- Job: hold one M6 screw of a cabinet's touch cover, out in front of an inverter chassis.
- Datum: the chassis' front face is y 0, with the rear positive; z 0 is the line of the fixing screws.
- It lies flat on the outside of a steel side wall that starts at y 0 with a rounded bend and is flat from y 3.8. The wall has M5 threads at y 14 and y 31, both at z 0.
- The cover's M6 screw passes at y -32, z 7.
- An upright slot of M6 clearance, 14 x 6.6, is also needed, centred at y -20, z -3.
- Load: 150 N from a hand at y -66, square to the wall and pushing towards its plane.
- Another bracket begins below z -24. A panel begins above z 45.
- Indoor cabinet air, 40 °C.
- 1,500 a year.

This is a cantilever: the wall supports it only behind y 3.8, and the hand pushes 70 mm in front of that. A flat plate does the job without a fold. I make it 110 long and 31 high, which leaves 9 mm to the bracket below.

The weakest place is an upright 14 x 6.6 slot at y -20, which leaves 17 mm of height. The moment there is 150 x 46 = 6,900 Nmm. In 1.9 mm sheet that would be 675 MPa, so the plate would bend for good. At 3.42 mm it is 208 MPa, and S355 steel yields at 355.

The cover hole is 6.6 and the two fixing holes are 5.5, all plain clearance. The outline and holes are laser cut in one pass, with 3 mm corners for the hands. Tumbling takes off the burrs, and zinc plating protects the cut edges.

CAD program (CadQuery, mm):

```python
"""Lug. Heights count from the chassis' foot: z 606 here is the brief's z 0. The wall's outer face is x 245."""

import cadquery as cq

BRACKET_T = 3.42                                 # thickness of the plate
CLEAR = {4: 4.5, 4.8: 5.5, 5: 5.5, 5.5: 6, 6: 6.6, 10: 11}     # screw: its clearance hole
HALF = 245
LUG_SCREWS = [(14, 606), (31, 606)]
BRACKET_BACK = 40


lug = (
    cq.Workplane("YZ", origin=(HALF, 0, 0))
    .polyline([(-70, 591), (BRACKET_BACK, 591), (BRACKET_BACK, 622), (-70, 622)])
    .close()
    .extrude(BRACKET_T)
    .edges("|X")
    .fillet(3)
    .pushPoints(LUG_SCREWS)
    .circle(CLEAR[5] / 2)
    .cutThruAll()
    .pushPoints([(-32, 613)])        # for the cabinet's cover
    .circle(CLEAR[6] / 2)
    .cutThruAll()
    .pushPoints([(-20, 603)])
    .slot2D(14, CLEAR[6], 90)
    .cutThruAll()
)

result = lug
```
